Front half of a car charger's sealed outdoor housing, 305 × 201; carries socket and electronics. X from centreline, Y from bottom edge, Z back from the clip-on cover's front face, in mm.

- Joint: Z 65 up to Y 50, straight to Z 36.5 at Y 260, upright above.
- Rear half: M4 bosses 3.3 behind the joint at (0, 293), (±88, 200), (±68, 43). A sealing tongue 2.3 to 2.9 wide ends 5 behind the joint, along (±58, 27.6), (±60, 68), (±81.5, 86), (±84, 165), (±70, 250), (±48, 283). It presses on closed-cell foam, 4 thick when free.
- Socket at Y 197: flange Ø89 with its back at Z 17, body within Ø60, four 3.5 screws on radius 34.5 at 45°. Pull 400 N forward. For the hinge the flange runs on, 39 wide, to 47.3 above centre; the flap's tab reaches 50 below.
- Control board at Z 12, M3 at (±46, 44), (±68, 150), 2.9 tapping screws at (±60, 219.5).
- Light guide 40 × 8 at Y 268, welded in from behind; its board at Z 12, 2.9 tapping screws at X ±29.
- Clip-on cover: hooks 10 × 2.2, outer faces at X ±81, ±93, ±82 for Y 60, 150, 238; catch 0.8. Its openings clear the socket's surround and a 100 × 51 fob pad at Y 92.5 by 0.5.
- Flame-retardant, 20 J impact, water jets.
- 20,000 yearly.

The housing must insulate, survive 20 J and stay tight, so I mould it in flame-retardant polycarbonate with a 2.8 mm wall, thinned to 2.2 in the flange, the fob pad and the socket's surround. Pad and surround stand bare, 0.5 in front of the cover, and are only half as stiff as at 2.8, so 20 J is still to be proved by blows on both. The skirt below the cover grows from 1.7 at its front edge to 4.5 at the flange, so the first mouldings must be checked for sink marks there. Everything is arranged for a straight pull, front to back, and the tub's sides have 1° of draft.

The sealing groove is 3.5 wide at its narrowest and 4.5 deep, but only 3 deep along the bottom. Its floor lies 2.7 from the tongue, which so enters the groove all round, though by just 0.3 at the bottom. Bolt bosses stand outside the groove and end 3.3 behind the joint: they meet the rear half's bosses, and the bolts can't crush the foam further.

The socket sits in a recess with its floor at Z 17 and a Ø61 hole. Its screws pass through from inside, so none shows. Posts of 8 mm carry the control board and take M3 inserts; those for tapping screws are 6 mm.

Cover hooks pass through slots in the flange, 14 long, which leaves them 2 mm at each end to rock as they let go. The slots lie outside the groove, so they don't leak into the box.

CAD program (CadQuery, mm):

```python
"""Lid."""

import math
import cadquery as cq

HALF_W, HALF_H, DEPTH = 100.5, 152.5, 122
QUARTER = [(0, HALF_H), (22, 152), (42, 148), (60, 138), (74.5, 122.5), (85.5, 100.5), (93.5, 73), (98.5, 38), (HALF_W, 0)]
RIM = QUARTER + [(x, -y) for x, y in QUARTER[-2::-1]]  # top to bottom
SEAM_LOW, SEAM_HIGH = (50, 65), (260, 36.5)  # (Y, Z) where the slanting seam turns upright
SLANT = (SEAM_LOW[1] - SEAM_HIGH[1]) / (SEAM_HIGH[0] - SEAM_LOW[0])
WALL, DRAFT, PLAY = 2.8, 0.6, 0.2
TAPER = math.tan(math.radians(DRAFT))
CORNER, ROOT, SMALL_ROOT = 1.4, 0.7, 0.5  # inside radii: between walls, at ribs and bosses, and where these stand close
LEAN = 0.06
FULL_AT = 53
CENTRE = 153.5
EDGE_D = 19
HOOKS = [(81, 60), (93, 150), (82, 238)]  # outer face and height, on each side
HOOK_W = 10
HOOK_T = 2.2
BARB = 0.8
PRY_W = 12
ROCK = 2
PROUD = 0.5  # of surround, pad, flap and light bar
LID_FACE, TUB_R, KINK_R = 2.8, 8, 10  # the sealed body under the fascia, and the bends of its flange
FLANGE_FRONT = 0.1
FLANGE_BACK = 2.3
CHIN_TOP, CHIN_FRONT, CHIN_R, CHIN_LIP = 19.5, 27, 12, 69
SOCKET_Y, DROP_R, DROP_TOP, DROP_TIP, DROP_RIM, RECESS = 197, 55, 57.5, 19, 6.5, 17
PAD_Y, PAD = 92.5, (100, 51, 9)
LIGHT_Y, LIGHT = 268, (40, 8)
BOLTS = [(0, 293), (88, 200), (-88, 200), (68, 43), (-68, 43)]
BOLT_SEAT, BOLT_STOP, BOSS_D = -1, 3.3, 9  # behind the seam
SEAL_Y = 27.6
SEAL = [(58, SEAL_Y, 14), (60, 68, 14), (81.5, 86, 16), (84, 165, 300), (70, 250, 80), (48, 283, 30)]
GROOVE = 1.7
GROOVE_RIB = 4.1
TUB = -0.8
GROOVE_D = 4.5
APRON = 70.6
SOCKET_HOLE = 30.5
SOCKET_PCR = 34.5
BOARD_Z = 12
POSTS = [(46, 44), (-46, 44), (68, 150), (-68, 150)]
WING_SCREWS = [(60, 219.5), (-60, 219.5)]
LIGHT_SCREWS = [(29, 0), (-29, 0)]


def seam(y):
    """Depth of the fascia's edge at height y."""
    return SEAM_LOW[1] - SLANT * (min(max(y, SEAM_LOW[0]), SEAM_HIGH[0]) - SEAM_LOW[0])


def across(*profile):
    """A (Y, Z) profile, drawn out right across the charger."""
    return cq.Workplane("YZ", origin=(-160, 0, 0)).polyline(profile).close().extrude(320)


def behind(offset):
    """All that lies more than offset behind the seam."""
    return across(*[(y, seam(y) + offset) for y in (-60, SEAM_LOW[0], SEAM_HIGH[0], 360)], (360, 200), (-60, 200))


def outline(corners, grow=0):
    """A symmetric outline from its right half, (X, Y, radius) from the bottom up."""
    corners = corners + [(-x, y, r) for x, y, r in corners[::-1] if x]
    points = [cq.Vector(x, y) for x, y, _ in corners]
    arcs = []
    for k, (_, _, r) in enumerate(corners):
        here = points[k]
        back = (points[k - 1] - here).normalized()
        ahead = (points[(k + 1) % len(points)] - here).normalized()
        half = back.getAngle(ahead) / 2
        reach = r / math.tan(half)
        middle = here + (back + ahead).normalized() * (r / math.sin(half) - r)
        arcs.append((here + back * reach, middle, here + ahead * reach))
    path = cq.Workplane().moveTo(arcs[-1][2].x, arcs[-1][2].y)
    for start, middle, end in arcs:
        path = path.lineTo(start.x, start.y).threePointArc((middle.x, middle.y), (end.x, end.y))
    path = path.close()
    return path.offset2D(grow) if grow else path


def drafted(face, wide, narrow, angle=DRAFT):
    """An outline drawn out from depth wide, where it is true to size, to depth narrow."""
    solid = face.extrude(abs(narrow - wide), taper=angle)
    if narrow < wide:
        solid = solid.mirror("XY")
    return solid.translate((0, 0, wide))


def posts(points, d, wide, narrow, angle=DRAFT):
    """Drafted bosses or core pins along Z."""
    h = abs(narrow - wide)
    cone = cq.Solid.makeCone(
        d / 2, d / 2 - h * math.tan(math.radians(angle)), h, cq.Vector(0, 0, wide), cq.Vector(0, 0, 1 if narrow > wide else -1)
    )
    return cq.Workplane().pushPoints(points).eachpoint(lambda loc: cone.moved(loc), True)


def roots(body, z):
    """Where walls and bosses stand on the faces of a body at depth z."""
    level = body.faces("|Z").filter(lambda face: abs(face.Center().z - z) < 0.01).vals()
    return body.newObject([edge for face in level for wire in face.innerWires() for edge in wire.Edges()])


def nearest(body, *points):
    """The edge of a body next to each point; a fillet runs on along its tangent neighbours."""
    edges = body.edges().vals()
    return body.newObject([min(edges, key=lambda edge: edge.distance(cq.Vertex.makeVertex(*point))) for point in points])


def loop(half):
    """A smooth closed curve through the points of its right half."""
    points = half + [cq.Vector(-p.x, p.y, p.z) for p in half[-2:0:-1]]
    return cq.Wire.assembleEdges([cq.Edge.makeSpline(points, periodic=True, parameters=list(range(len(points) + 1)))])


def oval(inset, z):
    """The front outline at depth z, inset from the fascia's leaning side."""
    inset += LEAN * (FULL_AT - z)
    return loop([cq.Vector(x * (1 - inset / HALF_W), CENTRE + y * (1 - inset / HALF_H), z) for x, y in RIM])


def side(inset):
    """The fascia's leaning side, which the lid's rim and chin continue."""
    return cq.Workplane(obj=cq.Solid.makeLoft([oval(inset, EDGE_D), oval(inset, APRON + 5)]))


def chin():
    """The strip at the bottom, where the lid takes the fascia's place."""
    strip = across((-60, CHIN_FRONT), (CHIN_TOP - 0.5, CHIN_FRONT), (CHIN_TOP + 0.5, 80), (-60, 80))
    return strip.edges(cq.selectors.NearestToPointSelector((0, CHIN_TOP - 0.5, CHIN_FRONT))).fillet(CHIN_R)


def teardrop(grow):
    """The surround of the socket: a circle with flanks at 45 degrees, flat on top."""
    corner = DROP_R * math.sqrt(2)
    shape = [(0, -corner, DROP_TIP), (corner, 0, DROP_R), (corner - DROP_TOP, DROP_TOP, 10)]
    return outline([(x, SOCKET_Y + y, r) for x, y, r in shape], grow)


def pad(grow):
    """The pad that a fob is held to."""
    return outline([(PAD[0] / 2, PAD_Y + y * PAD[1] / 2, PAD[2]) for y in (-1, 1)], grow)


def band(half):
    """A wall along the seal's path that thickens toward the back."""
    front, back = SEAM_HIGH[1] - 0.5, DEPTH
    outer = drafted(outline(SEAL, half + TAPER * (back - front)), back, front)
    return outer.cut(drafted(outline(SEAL, -half), front, back))


def tub(wall):
    """The lid's sealed body with the socket's recess and the pad, less a wall."""
    rim = wall * 0.8
    body = drafted(outline(SEAL, TUB - wall), APRON + 2, LID_FACE + wall, 1)
    body = body.faces("<Z").edges().fillet(TUB_R - wall)
    for face in (teardrop, pad):
        body = body.union(drafted(face(-rim), LID_FACE + wall, rim - PROUD, 2))
    body = roots(body, LID_FACE + wall).fillet(ROOT)
    recess = drafted(teardrop(rim - DROP_RIM), -PROUD, RECESS + wall, 1.5)
    body = body.cut(recess.faces(">Z").edges().fillet(1 + wall))
    return body.faces("<Z").edges().fillet(ROOT if wall else 1)


def on_flange(edge):
    """Whether an edge lies on the back of the lid's flange."""
    return all(abs(end.Z - seam(end.Y) - FLANGE_BACK) < 0.01 for end in edge.Vertices())


flange = behind(FLANGE_FRONT).cut(behind(FLANGE_BACK))
flange = nearest(flange, (0, *SEAM_LOW), (0, *SEAM_HIGH)).fillet(KINK_R)
flange = flange.intersect(side(0))
hollow = cq.Workplane(obj=cq.Solid.makeLoft([oval(1.6, CHIN_FRONT - 1), oval(4.5, APRON - 5)]))
flange = flange.union(side(0).intersect(chin()).cut(behind(FLANGE_BACK)).cut(hollow))
flange = nearest(flange, (0, 5, SEAM_LOW[1])).fillet(CORNER)
drip_lip = side(0).cut(side(2)).intersect(
    cq.Workplane(origin=(-45, -5, SEAM_LOW[1] + 1)).box(90, 20, CHIN_LIP - SEAM_LOW[1] - 1, centered=False)
)
flange = flange.union(drip_lip)
# slot to pry the fascia off, which also drains it
flange = flange.cut(cq.Workplane(origin=(0, 0, CHIN_FRONT)).box(PRY_W, 16, 4))
flange = flange.cut(
    cq.Workplane()
    .pushPoints([(s * (x - BARB - HOOK_T / 2 - PLAY), y, seam(y)) for x, y in HOOKS for s in (1, -1)])
    .box(HOOK_T + 2 * PLAY, HOOK_W + 2 * ROCK, 10)
)

groove = band(GROOVE).intersect(behind(FLANGE_BACK))
groove = groove.edges().filter(on_flange).fillet(ROOT)

lid = tub(0).cut(behind(FLANGE_BACK)).union(flange)
lid = nearest(lid, (0, SEAL_Y, SEAM_LOW[1])).fillet(CORNER)
rib = drafted(outline(SEAL, GROOVE_RIB), SEAM_HIGH[1], APRON - 0.3)
rib = rib.intersect(behind(FLANGE_BACK)).cut(behind(FLANGE_BACK + GROOVE_D))
lid = lid.union(rib)
lid = lid.edges().filter(lambda edge: on_flange(edge) and edge.distance(rib.val()) < 0.01).fillet(ROOT)
lid = lid.cut(groove).cut(tub(WALL))

bolts = cq.Workplane().pushPoints([(x, y, seam(y) + BOLT_SEAT) for x, y in BOLTS])
lid = lid.union(bolts.cylinder(BOLT_STOP - BOLT_SEAT, BOSS_D / 2 - 0.2, centered=(True, True, False)))
lid = lid.cut(bolts.cylinder(10, 4.5 / 2))

socket = cq.Workplane(origin=(0, SOCKET_Y, RECESS))
lid = lid.cut(socket.cylinder(3 * WALL, SOCKET_HOLE))
lid = lid.cut(socket.polarArray(SOCKET_PCR, 45, 360, 4).cylinder(3 * WALL, 3.9 / 2))

lid = lid.union(posts(POSTS, 8, LID_FACE + 1, BOARD_Z))
lid = lid.cut(posts(POSTS, 4, BOARD_Z, BOARD_Z - 6))
screws = WING_SCREWS + [(x, LIGHT_Y + y) for x, y in LIGHT_SCREWS]
lid = lid.union(posts(screws, 6, LID_FACE + 1, BOARD_Z))
lid = lid.cut(posts(screws, 2.45, BOARD_Z, BOARD_Z - 7))
lid = roots(lid, LID_FACE + WALL).filter(lambda edge: edge.IsClosed()).fillet(ROOT)

lid = lid.cut(cq.Workplane(origin=(0, LIGHT_Y, 0)).slot2D(LIGHT[0] + PLAY, LIGHT[1] + PLAY).extrude(BOARD_Z))
lid = lid.edges(
    cq.selectors.BoxSelector(
        (-LIGHT[0] / 2 - 1, LIGHT_Y - LIGHT[1] / 2 - 1, LID_FACE + WALL - 0.1),
        (LIGHT[0] / 2 + 1, LIGHT_Y + LIGHT[1] / 2 + 1, LID_FACE + WALL + 0.1),
    )
).chamfer(SMALL_ROOT)  # clears the root of the light guide's flange

result = lid
```
